- Purpose: weatherproof, insulating skin of a 12 kV overhead-line insulator that hangs upright.
- Datum: mouth of the upper steel barrel, positive downward.
- Core: glass-fibre rod, 17.8 mm, bare from 0 to 104.5 mm, where the lower barrel's mouth lies.
- Barrels: 26 mm outside. Each has a band 29 mm across, from 3 to 43 mm behind its mouth, with fine ridges along it. The round barrel behind is free to 65 mm from the upper mouth and 84 mm from the lower.
- Cover both bands completely, and seal against water without separate seals.
- At least 400 mm of surface path and 160 mm of air between bare metal; at least 3 mm of cover over rod and bands; under 110 mm across.
- Rain, dirt, sun, -60 to +50 °C. It carries no line load.
- Quantity: 50,000 a year.

Water must never reach the rod, so I mould the skin directly on the primed core instead of sliding on a sleeve. HTV silicone stays flexible in the cold and sheds water outdoors.

The collars reach 47 mm over each barrel. That covers the bands, hooks behind them, and lets the mould shut on smooth round steel rather than on ridges. Bare metal is then 104.5 + 2 × 47 = 198.5 mm apart.

A plain tube that long has only about 210 mm of surface. Three 96 mm sheds and two of 69 mm between them bring it to about 458 mm, and their stepped rims keep drips from bridging. The upper faces slope 4.5° to drain. The faces taper to 1.6 mm rims, and 4 mm root radii ease the flow of rubber and the flexing of the sheds.

Cover is 3.1 mm over the rod, where the trunk is 24 mm, and 3.5 mm over the bands under the 36 mm collars.

CAD program (CadQuery, mm):

```python
"""Housing. Z runs downward from the top face of the upper fitting, the socket; the brief's datum,
the mouth of the upper barrel, lies at Z = 125. The lower fitting is the tongue."""

from math import radians, tan
import cadquery as cq

HOUSING_FROM, HOUSING_TO = 78, 276.5
COLLAR_D, COLLAR_EDGE = 36, 3
TRUNK_DS = (COLLAR_D, 30, 24, 24, 30, COLLAR_D)
SHED_DS = (96, 69, 96, 69, 96)
FIRST_SHED, SHED_PITCH = 126.2, 26.8
SHED_RIM, SHED_EDGE, SHED_ROOT = 1.6, 0.6, 4
SHED_SLOPE, SHED_DRAFT = 4.5, 0.5
BARREL_D = 26
BORE_D, MOUTH_EDGE = 18, 2
ROD_D = BORE_D - 0.2
OVERLAP = 47  # of each collar on its barrel
CRIMP_LIP, CRIMP_LENGTH = 3, 40
CRIMP_D = 29  # the band once sprung back
SOCKET_MOUTH, TONGUE_MOUTH = HOUSING_FROM + OVERLAP, HOUSING_TO - OVERLAP

band_edge = (CRIMP_D - BARREL_D) / 2
barrel = (
    cq.Workplane("XZ")
    .lineTo(BARREL_D / 2 - MOUTH_EDGE, 0)
    .tangentArcPoint((MOUTH_EDGE, MOUTH_EDGE), relative=True)
    .lineTo(BARREL_D / 2, CRIMP_LIP)
    .lineTo(CRIMP_D / 2, CRIMP_LIP + band_edge)
    .lineTo(CRIMP_D / 2, CRIMP_LIP + CRIMP_LENGTH - band_edge)
    .lineTo(BARREL_D / 2, CRIMP_LIP + CRIMP_LENGTH)
    .lineTo(BARREL_D / 2, OVERLAP)
    .lineTo(0, OVERLAP)
    .close()
    .revolve(360, (0, 0, 0), (0, 1, 0))
)

ends = [(COLLAR_D / 2, HOUSING_FROM), (COLLAR_D / 2, HOUSING_TO)]
sheds = []
for i, d in enumerate(SHED_DS):
    z, r, before, after = FIRST_SHED + i * SHED_PITCH, d / 2, TRUNK_DS[i] / 2, TRUNK_DS[i + 1] / 2
    sheds += [
        (before, z - SHED_RIM / 2 - (r - before) * tan(radians(SHED_SLOPE))),
        (r, z - SHED_RIM / 2),
        (r, z + SHED_RIM / 2),
        (after, z + SHED_RIM / 2 + (r - after) * tan(radians(SHED_DRAFT))),
    ]

root_limit = COLLAR_D / 2 + SHED_ROOT
housing = (
    cq.Workplane("XZ")
    .polyline([(ROD_D / 2, HOUSING_FROM), ends[0], *sheds, ends[1], (ROD_D / 2, HOUSING_TO)])
    .close()
    .revolve(360, (0, 0, 0), (0, 1, 0))
)
# rims, roots, then the ends of the collars
housing = housing.edges("%CIRCLE").filter(lambda e: e.radius() > root_limit).fillet(SHED_EDGE)
housing = (
    housing.edges("%CIRCLE")
    .filter(
        lambda e: e.radius() < root_limit
        and HOUSING_FROM + COLLAR_EDGE < e.Center().z < HOUSING_TO - COLLAR_EDGE
    )
    .fillet(SHED_ROOT)
)
housing = housing.faces("<Z or >Z").edges(cq.selectors.RadiusNthSelector(1)).fillet(COLLAR_EDGE)

housing = housing.cut(
    barrel.rotate((0, 0, 0), (1, 0, 0), 180).translate((0, 0, SOCKET_MOUTH))
).cut(barrel.translate((0, 0, TONGUE_MOUTH)))

result = housing
```
